A roller carriage runs along a 12 mm shaft. Its roller housings are open channels, and this part closes their ends, holds a felt that wipes the shaft, and meets the track's shock absorber.

Sizes from the shaft's centre, y away from the track's beam, z up:
- Housing end: from y −3.5 to 53.5, z ±21, corner radius 2. M3 threads at (13, 16), (13, −16) and (50, 0).
- The shaft's support strip is 14.6 mm high and reaches y 1.2. Nothing rigid may touch strip or shaft.
- The felt is 4 mm thick and is glued inside, in the 22 mm high channel.
- The absorber's 4 mm steel rod strikes at (2.5, 16), where the housing has a solid 10 mm flange behind, with 1.4 kN in a rare crash.
- The same part fits both ends and both sides.
- 240 a year.

The rod's blow sets the material. 1,400 N on a 4 mm rod is 1,400 / 12.6 = 111 MPa, too much for a plastic cover in the long run but below the yield of 5052-H32. The flange behind carries it on, so 3 mm of sheet is enough, and a flat part needs only a laser.

The outline follows the housing's end, 57 × 42 mm with 2 mm corners, so no edge stands out. A slot open toward the beam passes shaft and strip. Its end is a half circle of 8.3 mm radius round the shaft. The strip's corner lies √(7.3² + 1.2²) = 7.4 mm from the centre, so 0.9 mm stays free. The felt closes the larger gap on the shaft's outer side.

Three 3.4 mm holes take the M3 screws. They lie evenly about z = 0, so the cover can be turned over to fit either end.

The part in build123d (millimetres):

```python
"""End cover. Its x and y are the brief's y and z, but start from the middle of the housing's end, 25 mm outward from the shaft's centre."""

from build123d import *

CLEAR = {2.5: 2.9, 3: 3.4, 4: 4.5, 5: 5.5, 6: 6.6}
GRID = 21  # half of the housing's height
CHORD_R = 2
RAIL_Y = 30.5
STRIP_W = 14.6
ROLLER_Y = 55.5
UNIT_H = 2 * GRID
UNIT_IN = -28.5
UNIT_OUT = 28.5
COVER_T = 3
COVER_SCREWS = [(-12, 16), (-12, -16), (25, 0)]

with BuildPart() as cover:
    with BuildSketch():
        RectangleRounded(UNIT_OUT - UNIT_IN, UNIT_H, CHORD_R)
        with Locations((UNIT_IN, 0)):
            SlotCenterToCenter(2 * (RAIL_Y - ROLLER_Y - UNIT_IN), STRIP_W + 2, mode=Mode.SUBTRACT)
        with Locations(COVER_SCREWS):
            Circle(CLEAR[3] / 2, mode=Mode.SUBTRACT)
    extrude(amount=COVER_T)

result = cover.part
```
